The last planetary stage of a bolting spindle delivers 141 N m through this part. Datum: rear face at z = 0, z forward.

- Three planets, 24.8 mm long and 16.4 mm over the teeth, at 15.75 mm radius and 120° apart. They run on needles on hardened 7 mm pins, 38 mm long, and load each pin with 3.0 kN.
- A sun 17.9 mm over the teeth enters from the rear and drives the planets along almost their whole length.
- The surrounding ring gear measures 45.3 mm inside its tooth tips.
- Thrust spacers at both ends leave 41.8 mm of axial room; the front one has a 30 mm bore.
- Ahead of it, a shaft with a 24-tooth spline, module 0.7, starts at z = 36. It lies in a 25 mm hole.
- The planets must share the load, and worn pins must be replaceable.
- 300 a year.

The carrier has no bearing of its own. At 44.8 mm across it floats in the ring gear with 0.25 mm a side, so the three planets centre it and share the load.

It is one piece, turned from 16MnCr5, with three milled windows 25 mm long. The webs between them join two cheeks that hold each pin at both ends. Case-hardening lets the planets run against the cheeks. Pins are pressed in from the rear to a shoulder, and a 4 mm hole behind each lets it be knocked out.

A 24 mm hub reaches through the front spacer and holds the spline. The sun's room is bored to 19 mm, wider than the spline's 18.7 mm roots, so a broach passes straight through. The hub's weakest section, at the grinding undercut, measures 22.8 mm over 18.7 mm and carries 111 MPa.

The part in FreeCAD (millimetres):

```python
"""Output carrier."""

import math

import FreeCAD as App
import Part
from FreeCAD import Vector

PIN_UNDER = 0.005
UNDERCUT_R = 0.6  # at a hardened shoulder
EDGE = 0.3  # lead-in at each turned corner and dowel hole
LEAD_IN = 0.5  # at a milled seat, pocket or pilot

ORIGIN, AXIS = Vector(0, 0, 0), Vector(0, 0, 1)


def polar(radius, angle):
    return Vector(radius * math.cos(math.radians(angle)), radius * math.sin(math.radians(angle)), 0)


def length(steps):
    return sum(step[1] for step in steps)


K7 = (7, 10, 8)
OUTPUT_SUN = (0.7, 24, -0.2, 20, 0.04)
OUTPUT_PLANET = (0.7, 21, 0.2, 20, 0.04)
SPLINE = (0.7, 24, 0, 20, 0.04)


def centres(a, b):
    return a[0] * (a[1] + b[1]) / 2


PLANET_ANGLES = (90, 210, 330)
OUTPUT_PLACES = [polar(centres(OUTPUT_SUN, OUTPUT_PLANET), a) for a in PLANET_ANGLES]
SPLINE_SOCKET = ((*SPLINE[:4], -0.04), 15.6, 18.7, 0, 0.15)
CAGE_D, CHEEK, WINDOW_W, WINDOW_R, WINDOW_FLOOR = 44.8, 8, 23, 3, 4
PIN_SUNK = 0.3
PIN_GRIP = 0.015
OUTPUT_CAGE = (41.5, 25, 19, OUTPUT_PLACES, K7, 38, 4)
OUTPUT_CARRIER = [(CAGE_D, OUTPUT_CAGE[0]), (24, 11.5, LEAD_IN)]
OUTPUT_SUN_DEPTH = CHEEK + OUTPUT_CAGE[1] + 1
OUTPUT_CARRIER_BORE = [(OUTPUT_CAGE[2], OUTPUT_SUN_DEPTH), (SPLINE_SOCKET[1], length(OUTPUT_CARRIER) - OUTPUT_SUN_DEPTH, 1)]
HUB_UNDERCUT = (OUTPUT_CARRIER[1][0], OUTPUT_CAGE[0] + UNDERCUT_R)


def contour(steps, inside=False):
    """Radius and z along a row of turned steps, with a chamfer on each corner that stands proud."""
    points, z, way = [], 0, 1 if inside else -1
    for k, (d, long, *own) in enumerate(steps):
        for end, other, along in ((z, k - 1, 1), (z + long, k + 1, -1)):
            rise = (steps[other][0] - d) / 2 * way if 0 <= other < len(steps) else d / 2
            size = max(min(own[0] if own else EDGE, rise), 0)
            points += [(d / 2 + way * size, end), (d / 2, end + along * size)][::along]
        z += long
    return [p for k, p in enumerate(points) if k == 0 or math.dist(p, points[k - 1]) > 1e-6]


def section(outside, bore, undercut):
    """Half the lengthwise section of a turned piece."""
    outer = [Vector(r, 0, h) for r, h in contour(outside)]
    inner = [Vector(r, 0, h) for r, h in contour(bore, True)]
    d, z = undercut
    below = [p for p in outer if p.z < z]
    above = [p for p in outer if p.z > z]
    top = Vector(d / 2, 0, z + UNDERCUT_R)
    groove = Part.Arc(below[-1], Vector(d / 2 - UNDERCUT_R, 0, z), top).toShape()
    rest = Part.makePolygon([top] + above + inner[::-1] + [below[0]])
    return Part.Face(Part.Wire(Part.makePolygon(below).Edges + [groove] + rest.Edges))


def seat(d, depth, lead=LEAD_IN):
    """A hole that takes a bearing, pilot or pin: a lead-in at its mouth, and a floor to stop on."""
    points = [(0, 0), (d / 2 + lead, 0), (d / 2, lead), (d / 2, depth), (0, depth), (0, 0)]
    half = Part.Face(Part.makePolygon([Vector(r, 0, z) for r, z in points]))
    return half.revolve(ORIGIN, AXIS, 360)


def flank(gear, low, high, count=6):
    """Radius and angle from the tooth's middle, along an involute flank between two diameters."""
    module, teeth, shift, pressure, backlash = gear
    pressure, pitch_r = math.radians(pressure), module * teeth / 2
    base = pitch_r * math.cos(pressure)
    at_base = (module * (math.pi / 2 + 2 * shift * math.tan(pressure)) - backlash) / (2 * pitch_r) + math.tan(pressure) - pressure
    first, last = [math.sqrt(max((d / 2 / base) ** 2 - 1, 0)) for d in (low, high)]
    rolls = [math.sqrt(first**2 + (last**2 - first**2) * (k / (count - 1)) ** 1.5) for k in range(count)]
    return [(base * math.hypot(1, roll), math.degrees(at_base - roll + math.atan(roll))) for roll in rolls]


def toothed(gear, low, high, phase=0, crown=0):
    """The outline of a spur gear between two diameters; a tooth points along the phase angle, and its crown is rounded."""
    side, step = flank(gear, low, high - 2 * crown), 360 / gear[1]
    foot = side[0][1]
    sides = []
    for way in (-1, 1):
        edges = []
        if side[0][0] > low / 2 + 1e-6:
            edges.append(Part.LineSegment(polar(low / 2, way * foot), polar(side[0][0], way * foot)).toShape())
        curve = Part.BSplineCurve()
        curve.interpolate([polar(r, way * a) for r, a in side])
        edges.append(curve.toShape())
        sides.append(edges)
    tip = Part.Arc(*[polar(high / 2 - crown * abs(k), k * side[-1][1]) for k in (-1, 0, 1)]).toShape()
    root = Part.Arc(*[polar(low / 2, a) for a in (foot, step / 2, step - foot)]).toShape()
    tooth = sides[0] + [tip] + sides[1][::-1] + [root]
    edges = [edge.rotated(ORIGIN, AXIS, phase + k * step) for k in range(gear[1]) for edge in tooth]
    return Part.Face(Part.Wire(edges))


def window(angle, long):
    """A carrier's window, from its floor outwards."""
    opening = Part.makeBox(CAGE_D / 2, WINDOW_W, long, Vector(WINDOW_FLOOR, -WINDOW_W / 2, CHEEK))
    corners = [e for e in opening.Edges if e.BoundBox.XLength > 1]
    return opening.makeFillet(WINDOW_R, corners).rotated(ORIGIN, AXIS, angle)


def pin_seat(cage):
    """A planet pin's hole: diameter, depth."""
    return cage[4][0] - PIN_UNDER - PIN_GRIP, cage[5] + PIN_SUNK


def carrier(half, cage):
    """The planets run between its hardened cheeks. Each pin stops on a shoulder, and is knocked out through the hole behind it."""
    long, opening, _, places, _, _, knock_out = cage
    body = half.revolve(ORIGIN, AXIS, 360)
    for angle in PLANET_ANGLES:
        body = body.cut(window(angle, opening)).removeSplitter()
    for p in places:
        body = body.cut(seat(*pin_seat(cage), EDGE).translated(p))
        body = body.cut(Part.makeCylinder(knock_out / 2, long, p))
    return body.removeSplitter()


body = carrier(section(OUTPUT_CARRIER, OUTPUT_CARRIER_BORE, HUB_UNDERCUT), OUTPUT_CAGE)

# The cutter's roots run free inside the bore
gear, bore_d, high, phase, crown = SPLINE_SOCKET
socket = toothed(gear, bore_d - 1, high, phase, crown).extrude(Vector(0, 0, length(OUTPUT_CARRIER)))

result = body.cut(socket)
Part.show(result)
```
